Dirty-water tank of a floor scrubber: 45 litres below a float switch at front (115,995), 26 bore; 12 kPa suction if the hose blocks. Datum: floor under axle; x ahead, y left, z up. Front x 335, flanks y ±231; the rear leans 4.3° forward from (-156,540).

It stands on a tank whose top falls 1.5° aft from z 765. A notch there is free: x below -39, y ±91, down to z 712. The floor bears only beyond y -165 on the right and, behind x -39, beyond y 91 on the left. Ahead of that it spans a battery, top z 742, and a door on the left ties props it.

Fixings, M5 unless marked:
- Front (y,z): fan (-60,965), 40 bore for a welded-in air pipe with its mouth above the water, at z 1045, three on radius 84, one lowest; tray (±62/±186,1076).
- Top: hinges (-11,±14/±44,1170); hatch M8 (105/307,±120,1105), opening 150x340; basket keys (281,109/141), (131,109), 10 bore; stay (305,203,1105).
- Flanks (x,z): covers (-78,1032), (113,1050), (308,997), (40,1139); ties (-101/-75,784), right (257/283,793), left (110/270,793).
- Rear (y,z): inlet (144,1078), 46 bore, screws (144,1116), (120/168,1049); drains (-45,756) 38 bore, (45,756) 33; console (±85,887/1123); holder (-196,900/940); handle M8 (±206,1016/1074).

300 yearly.

A closed vessel of this size, with fixings on every side, is rotomoulded in HDPE at 300 a year. The wall is 5 mm and corners are rounded to about 15 mm, so that the powder coats them evenly.

The floor follows the 1.5° fall to a sump in the notch. Its bottom, at z 718, lies 34 mm below the floor's rear edge, so the drains leave only about 0.15 litre.

Suction sets the stiffening. On the front wall 12 kPa × 462 × 340 mm is 1.9 kN. Three ribs in the floor, three in front and four behind are 20 mm deep; the flanks have three shallower flutes each.

A screw through the wall would leak. Core pins in the mould form closed bosses instead, which are drilled to size for hot-pressed brass inserts. Where a cover or tie needs a wide hole, the insert has a head for the clamped piece to bear on. The hatch opening is routed after moulding.

The model, in CadQuery:

```python
"""Recovery tank."""

import math
import cadquery as cq

UP, FORE, LEFT, RIGHT = (0, 0, 1), (1, 0, 0), (0, 1, 0), (0, -1, 0)
SIDES = (1, -1)  # left, right
STAY_ANCHOR = (305, 203)
SHIMS = 5
SHIM_T = 1
HINGE_X = 11
HINGE_Y = 29
HINGE_SEAT = 1175
TOWER_Z = HINGE_SEAT - SHIMS * SHIM_T
HINGE_HOLES = [(HINGE_X - 22, side * HINGE_Y + dy) for side in SIDES for dy in (15, -15)]
STRIP_PATH = [(553, 426), (396, 1085), (30, 1141)]
STRIP_BEND = 135
TRIM_SCREW_STEP = 0.99
PANEL_SCREWS = [(-78, 1032), (113, 1050), (308, 997)]
TANK_WALL, TANK_R, TANK_HALF, TANK_FRONT = 5, 15, 231, 335
TANK_SPLIT, FLOOR_FALL = 765, 1.5  # the recovery tank's floor falls aft to its sump
SUMP_FRONT, SUMP_HALF, SUMP_Z = -75, 85, 718
TANK_REAR, TANK_KNEE, TANK_LEAN = -156, 540, 4.3
DOOR_X = (110, 270)  # its screws
FLUTE_Z = (840, 900, 960)
RIB_R, RIB_DEPTH, RIB_EDGE = 25, 20, 8
FLOOR_RIB_Y = (-100, 0, 100)  # they run out at one end, to leave their moulds
FRONT_RIB_Y, REAR_RIBS = (-175, 55, 175), [(-143, 815, 1095), (-38, 930, 1080), (38, 930, 1080), (143, 815, 1000)]  # y, from z, to z
HATCH, HATCH_X, HATCH_Z = (150, 340), 206, 1105
GASKET_GAP = 4
HATCH_KNOBS = [(u * 101, v * 120) for u in SIDES for v in SIDES]
TIE_X = (-88, 270)
TIE_HOLES = [(u * 13, 30) for u in SIDES]
FAN_Y, FAN_Z, FAN_BOLT_R = -60, 965, 84
BASKET_Y = 124.5
BASKET_KEYS, KEY_NOTCH = [(1, 16), (1, -16), (-1, -16)], 10  # end, y: two ahead and one behind, so that it seats one way only
TRAY_Z = HATCH_Z - TANK_R
TRAY_SCREWS = [(y, TRAY_Z - 14) for y in (-186, -62, 62, 186)]
PORT_HOLE = 26
LEVEL_SWITCH = (115, 995)  # y, z
REAR_PORTS = {"drain": (-45, SUMP_Z + 38, 38), "dock drain": (45, SUMP_Z + 38, 33), "inlet": (144, 1078, 46)}
INLET_SCREWS = [(0, 38), (-24, -29), (24, -29)]
INLET_SEAT = 2.5
HOSE_HOLDER = (-196, 960)
HANDLE_Z = 1150
HANDLE_Y = 205.7
HORN_W = 50
HANDLE_R = 16
HORN_TOP, HORN_UNDER = 4, -164
HANDLE_BOLTS = [(side * HANDLE_Y, up) for side in SIDES for up in (-76, -134)]
CONSOLE_Z = 1005
CONSOLE_SCREWS = [(u, v) for u in (-85, 85) for v in (-118, 118)]


def polar(radius, angle):
    return radius * math.cos(math.radians(angle)), radius * math.sin(math.radians(angle))


def at(point, axis=UP, across=None):
    """A place whose z points along axis."""
    return cq.Location(cq.Plane(point, across, axis))


def spots(place, points):
    """Places at points (u, v) of another place."""
    return [place * cq.Location(cq.Vector(u, v, 0)) for u, v in points]


def rear_x(z):
    return TANK_REAR + (z - TANK_KNEE) * math.tan(math.radians(TANK_LEAN))


def split_z(x):
    """The height at which the recovery tank lies on the clean tank."""
    return TANK_SPLIT - (TANK_FRONT - x) * math.tan(math.radians(FLOOR_FALL))


BACK, RISE = polar(1, TANK_LEAN)
REAR_OUT = (-BACK, 0, RISE)


def rear_wall(y, z):
    """A place on the tank's rear wall: z outward, y up the wall."""
    return at((rear_x(z), y, z), REAR_OUT, RIGHT)


def flank(side, x, z):
    """A place that looks outward on the left or the right."""
    return at((x, side * TANK_HALF, z), (0, side, 0), FORE)


def trim_screw():
    """The last screw (x, z) along the bent strip."""
    start, corner, end = [cq.Vector(x, z, 0) for x, z in STRIP_PATH]
    before, after = corner - start, end - corner
    turn = before.getAngle(after)
    length = before.Length + after.Length + STRIP_BEND * (turn - 2 * math.tan(turn / 2))
    point = end - after.normalized() * (length * (1 - TRIM_SCREW_STEP))
    return point.x, point.y


FAN_BOLTS = [polar(FAN_BOLT_R, 30 + 120 * k) for k in range(3)]
FAN = at((TANK_FRONT, FAN_Y, FAN_Z), FORE, LEFT)
HOLDER_SCREWS = [(0, -20), (0, -60)]
SPLIT_REAR = (rear_x(split_z(TANK_REAR)), split_z(TANK_REAR))
TIES = [(1, TIE_X[0]), (-1, TIE_X[0]), (-1, TIE_X[1])]  # the battery's door is the fourth
HANDLE = rear_wall(0, HANDLE_Z)
INSERTS = {  # thread, places, how far it stands proud
    "upper panel": (5, [flank(side, x, z) for side in SIDES for x, z in PANEL_SCREWS], 0),
    "upper tie": (5, [flank(side, x + u, split_z(x) + v) for side, x in TIES for u, v in TIE_HOLES], 0),
    "upper door": (5, [flank(1, x, split_z(TIE_X[1]) + 30) for x in DOOR_X], 0),
    "trim": (5, [flank(side, *trim_screw()) for side in SIDES], 0),
    "upper holder": (5, spots(rear_wall(*HOSE_HOLDER), HOLDER_SCREWS), 0),
    "fan": (5, spots(FAN, FAN_BOLTS), 0),
    "tray": (5, [at((TANK_FRONT, y, z), FORE) for y, z in TRAY_SCREWS], 0),
    "inlet": (5, spots(rear_wall(*REAR_PORTS["inlet"][:2]), INLET_SCREWS), INLET_SEAT),
    "console": (5, spots(rear_wall(0, CONSOLE_Z), CONSOLE_SCREWS), 0),
    "hinge": (5, [at((x, y, TOWER_Z)) for x, y in HINGE_HOLES], 0),
    "stay": (5, [at((*STAY_ANCHOR, HATCH_Z))], 0),
    "handle": (8, spots(HANDLE, HANDLE_BOLTS), 0),
    "hatch": (8, [at((HATCH_X + u, v, HATCH_Z)) for u, v in HATCH_KNOBS], GASKET_GAP),
}
INSERT_SIZES = {5: (8, 12), 8: (12, 14)}  # its hole's diameter, its length
HEADED_USES = ("upper panel", "upper tie", "upper door")
INSERT_HEAD_T = 1
HEAD_SEAT_D = 15
INSERT_WELL = 1.5
CORE_STOCK, BOSS_WALL = 0.5, 5.3  # a pin in the mould cores each boss, and leaves stock for the drill
CORNER_FILL = 1.5  # the melt fills a sharp inside corner
TANK_PORTS = [(FAN, 40), (at((TANK_FRONT, *LEVEL_SWITCH), FORE), PORT_HOLE), *((rear_wall(y, z), d) for y, z, d in REAR_PORTS.values())]
KEY_NOTCHES = [(at((HATCH_X + end * HATCH[0] / 2, BASKET_Y + y, HATCH_Z)), KEY_NOTCH) for end, y in BASKET_KEYS]


def sharp_edges(form):
    """The edges over which the surface does not run on smoothly."""
    solid = form.val()

    def is_sharp(edge):
        middle = edge.positionAt(0.5)
        normals = [face.normalAt(middle) for face in edge.ancestors(solid, "Face").Faces()]
        return normals[0].getAngle(normals[-1]) > math.acos(0.95)

    return form.edges().filter(is_sharp)


def round_off(form, inset):
    """Rounds the hollow corners of the tank, then all its outer edges."""
    tower_foot = cq.selectors.BoxSelector((70, -1, HATCH_Z - 10), (90, 1, HATCH_Z + 1))
    sump_rim = cq.selectors.BoxSelector((-130, -SUMP_HALF - 1, 745), (SUMP_FRONT + 1, SUMP_HALF + 1, TANK_SPLIT))
    form = form.edges(tower_foot + sump_rim).fillet(TANK_R + inset)
    return sharp_edges(form).fillet(TANK_R - inset)


def flute(form, start, end, out, inset, depth=6, radius=40):
    """A round-ended groove that stiffens a flat wall."""
    start, end, out = cq.Vector(start), cq.Vector(end), cq.Vector(out)
    run, r = end - start, radius + inset
    groove = (
        cq.Workplane(cq.Plane(start + out * (radius - depth), out, out.cross(run)))
        .moveTo(0, -r)
        .threePointArc(polar(r, -45), (r, 0))
        .lineTo(r, run.Length)
        .tangentArcPoint((-r, r))
        .close()
        .revolve(360, (0, 0, 0), (0, 1, 0))
    )
    return form.cut(groove)


def rib(form, start, end, out, inset):
    """A deep flute with a rounded rim."""
    form = flute(form, start, end, out, inset, RIB_DEPTH, RIB_R)
    return sharp_edges(form).fillet(RIB_EDGE - inset)


def inset_outline(corners, inset):
    """A closed outline, given anticlockwise, moved inward."""
    points = [cq.Vector(u, v, 0) for u, v in corners]
    moved = []
    for last, point, following in zip(points[-1:] + points[:-1], points, points[1:] + points[:1]):
        before, after = (point - last).normalized(), (following - point).normalized()
        point = point + cq.Vector(UP).cross(before + after) * (inset / (1 + before.dot(after)))
        moved.append((point.x, point.y))
    return moved


def slab(corners, half, inset):
    """A block with an outline in x and z, half as wide to either side."""
    return (
        cq.Workplane("XZ", origin=(0, half - inset, 0))
        .polyline(inset_outline(corners, inset))
        .close()
        .extrude(2 * (half - inset))
    )


def recovery_tank_form(inset):
    """Holds 45 litres under its full switch; its rear tower carries lid, console and handle."""
    form = slab(
        [SPLIT_REAR, (TANK_FRONT, TANK_SPLIT), (TANK_FRONT, HATCH_Z), (85, HATCH_Z), (50, TOWER_Z), (-48, TOWER_Z), (rear_x(1152), 1152)],
        TANK_HALF, inset,
    )
    form = form.edges(cq.selectors.NearestToPointSelector((-48, 0, TOWER_Z))).fillet(150 - inset)
    # Both drains leave the sump, below the floor
    sump = slab([(rear_x(SUMP_Z), SUMP_Z), (SUMP_FRONT, SUMP_Z), (SUMP_FRONT, 800), (rear_x(800), 800)], SUMP_HALF, inset)
    form = round_off(form.union(sump), inset)
    # Ribs hold floor and end walls against the 12 kPa of a blocked hose; those of the floor run with its fall
    fall = cq.Vector(SPLIT_REAR[0] - TANK_FRONT, 0, SPLIT_REAR[1] - TANK_SPLIT).normalized()
    for y in FLOOR_RIB_Y:
        front = cq.Vector(TANK_FRONT, y, TANK_SPLIT)
        form = rib(form, front + fall * -10, front + fall * 360, cq.Vector(RIGHT).cross(fall), inset)
    for y in FRONT_RIB_Y:
        form = rib(form, (TANK_FRONT, y, 815), (TANK_FRONT, y, 1025), FORE, inset)
    for y, low, high in REAR_RIBS:
        form = rib(form, (rear_x(low), y, low), (rear_x(high), y, high), REAR_OUT, inset)
    # Each shoulder runs out square to meet the handle's horn
    for side in SIDES:
        pad = (
            cq.Workplane("XY", origin=(side * HANDLE_Y, (HORN_TOP + HORN_UNDER) / 2, -inset))
            .rect(HORN_W - 2 * inset, HORN_TOP - HORN_UNDER - 2 * inset)
            .extrude(-40)
            .edges("|Z")
            .fillet(HANDLE_R - inset)
        )
        if inset and side < 0:  # only the pad on the tank's left
            pad = pad.faces(">Z").edges().chamfer(CORNER_FILL)
        form = form.union(pad.val().moved(HANDLE))
    for side in SIDES:
        for z in FLUTE_Z:
            form = flute(form, (-55, side * TANK_HALF, z), (TANK_FRONT + 10, side * TANK_HALF, z), (0, side, 0), inset)
    return form


def insert_holes():
    """Place, diameter and full depth of the blind hole for each insert."""
    return [(place, d, length - proud + INSERT_WELL) for thread, places, proud in INSERTS.values()
            for d, length in [INSERT_SIZES[thread]] for place in places]


def turned(points):
    """A solid turned about z from its profile (radius, z)."""
    return cq.Workplane("XZ").polyline(points).close().revolve(360, (0, 0, 0), (0, 1, 0)).val()


def drilled(d, depth):
    return turned([(0, 1), (d / 2, 1), (d / 2, -depth), (0, -depth - 0.3 * d)])


def boss(d, depth):
    """The wall where it has closed over a core pin, with a blend at its root."""
    r = d / 2 - CORE_STOCK + BOSS_WALL
    low = 3 * CORE_STOCK - depth - 0.3 * d - BOSS_WALL
    end = d / 2 - 2 * CORE_STOCK + TANK_WALL
    return (
        cq.Workplane("XZ")
        .moveTo(0, 1 - TANK_WALL)
        .lineTo(r + 1.8, 1 - TANK_WALL)
        .lineTo(r, -TANK_WALL - 1.3)
        .lineTo(r, low + end)
        .tangentArcPoint((-end, -end))
        .lineTo(0, low)
        .close()
        .revolve(360, (0, 0, 0), (0, 1, 0))
        .val()
    )


HEAD_SEAT = [(0, 1), (HEAD_SEAT_D / 2, 1), (HEAD_SEAT_D / 2, -INSERT_HEAD_T), (0, -INSERT_HEAD_T)]
HEAD_ROOT = [(0, 1 - TANK_WALL), (HEAD_SEAT_D / 2 + TANK_WALL, 1 - TANK_WALL), *((r, -TANK_WALL - INSERT_HEAD_T - CORNER_FILL) for r in (HEAD_SEAT_D / 2, 0))]


def at_inserts(shape):
    return [shape(d, depth).moved(place) for place, d, depth in insert_holes()]


def at_heads(profile):
    solid = turned(profile)
    return [solid.moved(place) for use in HEADED_USES for place in INSERTS[use][1]]


def pierce(sites, depth):
    """Cutters for holes (place, diameter) that go in against each place's z."""
    return [cq.Solid.makeCylinder(d / 2, depth + 1, cq.Vector(0, 0, -depth)).moved(place) for place, d in sites]


def cut_all(body, tools):
    return cq.Workplane(obj=body.val().cut(*tools).clean())


# The tank's outside and its room as moulded: the wall runs unbroken round each pilot hole
outside = cut_all(recovery_tank_form(0), at_heads(HEAD_SEAT))
room = cut_all(recovery_tank_form(TANK_WALL), at_inserts(boss))
room = cut_all(room, at_heads(HEAD_ROOT))

tank = outside.cut(room)
tank = cut_all(tank, at_inserts(drilled))
tank = cut_all(tank, pierce(TANK_PORTS + KEY_NOTCHES, 10))
hatch = cq.Workplane("XY", origin=(HATCH_X, 0, HATCH_Z)).rect(*HATCH).extrude(-8).edges("|Z").fillet(15)

result = tank.cut(hatch)
```
